Two of these run under a barrow's cloth bag and help its floor to carry up to 10 kg of tackle, counted twice over bumps. The bag's outer faces are the datums: front and rear walls are 240 mm apart, and the floor joins them at the bottom. From 167 mm above the floor each wall carries a band of hook-and-loop tape, and flaps close over it, so that band must stay flat. Each piece takes half the load, 100 N, shared between its two ends. It hangs nearest to wet ground and mud. The need is 16,000 a year.

The load is 50 N at each end, so width serves the cloth more than the strap. Polyester webbing 25 mm wide and 1 mm thick sees only 50 / 25 = 2 MPa, and gives room for a row of stitches along both edges. Polyester takes up little water.

The strap runs down one wall, under the floor and up the other, in one length of about 570 mm. The floor therefore hangs in a sling and does not pull on its corner folds alone. Both ends stop 167 mm up, right below the tape band, so the flaps still close flat.

It is sewn to the bag and has no buckles, since nothing needs adjusting. The pieces are plain lengths of webbing, cut from the roll with a hot knife. It melts the ends, so they don't fray back into the stitches.

The model, in CadQuery:

```python
"""Strap, as it lies on the barrow: x forward, z up, y = 0 at mid-width.

The origin is not on the bag: the outer faces of its rear and front walls are at x = -620 and x = -380, and that of its floor at z = 118.
"""

import cadquery as cq

TUBE = 22
MIDDLE_X = -389
CLOTH, HOLLOW_FOLD = 1, 3
BAG_FLOOR, BAG_REAR_X = 118, -620
TAPE_THICK = 2
FLAP_HEM = 285
STRAP_WIDTH = 25
FRONT_OUT = MIDDLE_X + TUBE / 2
BAG_FRONT_X = FRONT_OUT - TAPE_THICK
OUTER_FOLD = HOLLOW_FOLD + CLOTH

result = (
    cq.Workplane("XZ")
    .workplane(offset=-STRAP_WIDTH / 2)
    # along the bag, down the rear, under the floor and up the front
    .moveTo(BAG_REAR_X, FLAP_HEM)
    .lineTo(BAG_REAR_X, BAG_FLOOR + HOLLOW_FOLD)
    .tangentArcPoint((HOLLOW_FOLD, -HOLLOW_FOLD))
    .lineTo(BAG_FRONT_X - HOLLOW_FOLD, BAG_FLOOR)
    .tangentArcPoint((HOLLOW_FOLD, HOLLOW_FOLD))
    .lineTo(BAG_FRONT_X, FLAP_HEM)
    # and back along the outside of the strap
    .lineTo(BAG_FRONT_X + CLOTH, FLAP_HEM)
    .lineTo(BAG_FRONT_X + CLOTH, BAG_FLOOR + HOLLOW_FOLD)
    .tangentArcPoint((-OUTER_FOLD, -OUTER_FOLD))
    .lineTo(BAG_REAR_X + HOLLOW_FOLD, BAG_FLOOR - CLOTH)
    .tangentArcPoint((-OUTER_FOLD, OUTER_FOLD))
    .lineTo(BAG_REAR_X - CLOTH, FLAP_HEM)
    .close()
    .extrude(STRAP_WIDTH)
)
```
